This plate rides across a gantry and carries the vertical axis of a router. Datum: spindle plane y = 0, lower edge z = 0.

Back: four rail blocks at y = ±127, z = 48 and 198, M6 on 35 x 35; and a stop dog, two M8 at y = 22 and 58, z = 101.

Front: two rails 430 long at y = ±95, starting at z = 0, M6 every 60; a motor bracket 130 wide and 135 high from z = 299, centred on y = 195, four M8; end stops with M8, switches with M4. The spindle's screws need a key passed through at y = ±40, z = 258.

Edges: an arm on top, four M8; side cheeks, three M6 each. Cover: two M6 in front.

The cutter pushes 700 N, up to 177 mm below the lower edge. Rails, rail blocks and motor bracket are located by 5 mm pins. 80 a year.

Nearly everything on the head meets here, so it is one plate milled on both faces. In 6061 it weighs 0.43 x 0.443 x 0.03 m x 2,700 = 15 kg; steel would add 30 kg to a moving axis.

The outline follows its load. It spans y = -170 to 260, lopsided because the motor bracket reaches y = 260. Its height of 443 mm covers the rails and ends 9 mm above the bracket.

Thickness is 30 mm. The deepest threads in its faces, M8 x 17, are drilled to about 21 mm and stay blind, and M8 in the top edge still has 11 mm of metal on either side.

The sixteen block screws go in from the front with heads sunk 7 mm, since the vertical rails lie partly over the inner ones. Two 12 mm holes pass the key to the spindle's screws. Pin holes are reamed blind on both faces; edge threads are cut in a jig.

CAD program (CadQuery, mm):

```python
"""Saddle plate. Its origin is on the face that carries the Z rails, level with its lower edge. That face, the brief's front, looks to -x; FRONT and REAR here are the ways of the side edges."""

import cadquery as cq

Z_RANGE = (-100, 100)  # the cutter meets the table at -70
PITCH = {3: 0.5, 4: 0.7, 5: 0.8, 6: 1, 8: 1.25, 10: 1.5, 16: 2, 20: 2.5}
CLEAR = {3: 3.4, 4: 4.5, 5: 5.5, 6: 6.6, 8: 9, 10: 11}
SINK = {5: (10, 6), 6: (11, 7), 8: (15, 9), 10: (18, 11)}
DOWELS, DOWEL_PROUD, DOWEL_PRESS, REAM_STOCK = {5: 12, 8: 16}, 4.5, 0.01, 0.2  # ISO 2338, by diameter and length: datum pins in reamed holes
RAIL_W = 23
RAIL_PITCH = 60
RAIL_END = 8
BLOCK_L = 84
BLOCK_W = 48
BLOCK_HOLES = 35
OVERRUN, RAIL_DOWEL_PITCH = 15, 360  # rail left under a block for the buffer's stroke; datum pins along one flank
RAIL_DOWEL, BLOCK_DOWEL = RAIL_W / 2 + 2.5, BLOCK_W / 2 + 2.5
BUFFER_H = 20
END_STOP_SCREWS = (13, 28)
DOG = (60, 25)
DOG_SCREWS = 36
SWITCH_HOLES = (14, 27)
SWITCH_GAP = 2.5
TRIP = {"X": 15, "Y": 15, "Z": 5}
BEAM_Z = 970
SERVO = 130
BRACKET_BOLTS = [(y, z) for y in (-52, 52) for z in (15, 70)]
BRACKET_DOWELS = [(-SERVO / 2 - 2.5, z) for z in (15, 120)]
KEY_HOLE = 12
Y_RAIL_Z, Y_BLOCKS = (BEAM_Z - 75, BEAM_Z + 75), 254
Y_DOG_AT = (40, 948)
SADDLE_T, SADDLE_Y, SADDLE_Z = 30, (-170, 260), (847, 1290)
ARM_SCREWS_Y = (-130, -10, 110, 220)
CHEEK_SCREWS_Z = (900, 1100, 1250)
Z_RAIL_Y, Z_BLOCKS_Z = (-95, 95), (1004, 1120)
Z_RAIL = Z_RANGE[1] - Z_RANGE[0] + Z_BLOCKS_Z[1] - Z_BLOCKS_Z[0] + BLOCK_L + 2 * OVERRUN
Z_RAIL_Z = (sum(Z_BLOCKS_Z) + sum(Z_RANGE)) / 2
Z_DOG_AT, Z_REACH = (18, 1080), (Z_RANGE[1] - Z_RANGE[0] + DOG[0]) / 2
Z_SCREW_Y = 195
Z_SHOULDER = 1146
SPINDLE_KEY_Z = 1105  # holes through the saddle, to which Z brings each pair of the spindle's screws
T_SLOT_Y = (-40, 40)
HOOD_SCREWS_Z = (1000, 1230)
HOOD_FLANGE_Y = -152
FRONT = (0, -1, 0)
REAR = (0, 1, 0)


def row(pitch, count):
    return [pitch * (k - (count - 1) / 2) for k in range(count)]


def grid(a, b, count_a=2, count_b=2):
    return [(u, v) for u in row(a, count_a) for v in row(b, count_b)]


def drill(body, face, points, d, depth):
    """Holes from a workplane whose normal points into the body."""
    return body.cut(face.pushPoints(points).circle(d / 2).extrude(depth))


def tap(body, face, points, m, depth):
    """Blind threads, drilled three pitches deeper."""
    body = drill(body, face, points, m, depth)
    return drill(body, face, points, round(m - PITCH[m] + 0.001, 1), depth + 3 * PITCH[m])


def sink(body, face, points, m, thickness):
    """Counterbored holes for socket cap screws."""
    body = drill(body, face, points, CLEAR[m], thickness)
    return drill(body, face, points, *SINK[m])


def ream(body, face, points, d=5):
    """Blind holes that dowels are pressed into, drilled deeper than they are reamed."""
    depth = DOWELS[d] - DOWEL_PROUD + 0.5
    body = drill(body, face, points, d - DOWEL_PRESS, depth)
    return drill(body, face, points, d - REAM_STOCK, depth + 2)


def rail_holes(length):
    return row(RAIL_PITCH, int((length - 2 * RAIL_END) // RAIL_PITCH) + 1)


def rail_dowels(length):
    return row(RAIL_DOWEL_PITCH, int((length - 2 * RAIL_END) // RAIL_DOWEL_PITCH) + 1)


# Places on the large faces are (y, z), with z in the machine's frame
Y_BLOCK_SCREWS = [(y + u, z + v) for y in row(Y_BLOCKS, 2) for z in Y_RAIL_Z for u, v in grid(BLOCK_HOLES, BLOCK_HOLES)]
Z_RAIL_SCREWS = [(y, Z_RAIL_Z + z) for y in Z_RAIL_Y for z in rail_holes(Z_RAIL)]
Z_MIDDLE = Z_DOG_AT[1] + sum(Z_RANGE) / 2
Z_STOP_SCREWS = [
    (Z_DOG_AT[0] + y, Z_MIDDLE + end * (Z_REACH + BUFFER_H + END_STOP_SCREWS[0]))
    for end in (-1, 1)
    for y in row(END_STOP_SCREWS[1], 2)
]
Z_SWITCH_SCREWS = [
    (Z_DOG_AT[0] - DOG[1] / 2 - SWITCH_GAP - y, Z_MIDDLE + end * (Z_REACH - TRIP["Z"]))
    for end in (-1, 1)
    for y in SWITCH_HOLES
]
Z_RAIL_DOWELS = [  # they stand between the rails
    (y + side * RAIL_DOWEL, Z_RAIL_Z + z) for y, side in zip(Z_RAIL_Y, (1, -1)) for z in rail_dowels(Z_RAIL)
]
Y_BLOCK_DOWELS = [(y, Y_RAIL_Z[1] + BLOCK_DOWEL) for y in row(Y_BLOCKS, 2)]
Z_BRACKET_DOWELS = [(Z_SCREW_Y + y, Z_SHOULDER + z) for y, z in BRACKET_DOWELS]

top, middle = SADDLE_Z[1] - SADDLE_Z[0], SADDLE_T / 2
rail_face = cq.Workplane("YZ", origin=(0, 0, -SADDLE_Z[0]))
block_face = cq.Workplane("ZY", origin=(SADDLE_T, 0, -SADDLE_Z[0]))  # takes (z, y)
top_edge = cq.Workplane("YX", origin=(middle, 0, top))

plate = cq.Workplane("XY", origin=(0, SADDLE_Y[0], 0)).box(SADDLE_T, SADDLE_Y[1] - SADDLE_Y[0], top, centered=False)
plate = sink(plate, rail_face, Y_BLOCK_SCREWS, 6, SADDLE_T)
plate = tap(plate, rail_face, Z_RAIL_SCREWS + [(HOOD_FLANGE_Y, z) for z in HOOD_SCREWS_Z], 6, 14)
plate = tap(plate, rail_face, Z_SWITCH_SCREWS, 4, 10)
plate = tap(plate, rail_face, Z_STOP_SCREWS, 8, 17)
plate = tap(plate, block_face, [(Y_DOG_AT[1], Y_DOG_AT[0] + y) for y in row(DOG_SCREWS, 2)], 8, 16)
plate = tap(plate, rail_face, [(Z_SCREW_Y + y, Z_SHOULDER + z) for y, z in BRACKET_BOLTS], 8, 16)
plate = ream(plate, rail_face, Z_RAIL_DOWELS + Z_BRACKET_DOWELS)
plate = ream(plate, block_face, [(z, y) for y, z in Y_BLOCK_DOWELS])
plate = drill(plate, rail_face, [(y, SPINDLE_KEY_Z) for y in T_SLOT_Y], KEY_HOLE, SADDLE_T)
plate = tap(plate, top_edge, [(y, 0) for y in ARM_SCREWS_Y], 8, 18)
for y, inward in zip(SADDLE_Y, (REAR, FRONT)):
    side_edge = cq.Workplane(cq.Plane(origin=(middle, y, -SADDLE_Z[0]), xDir=(0, 0, 1), normal=inward))
    plate = tap(plate, side_edge, [(z, 0) for z in CHEEK_SCREWS_Z], 6, 12)

result = plate
```
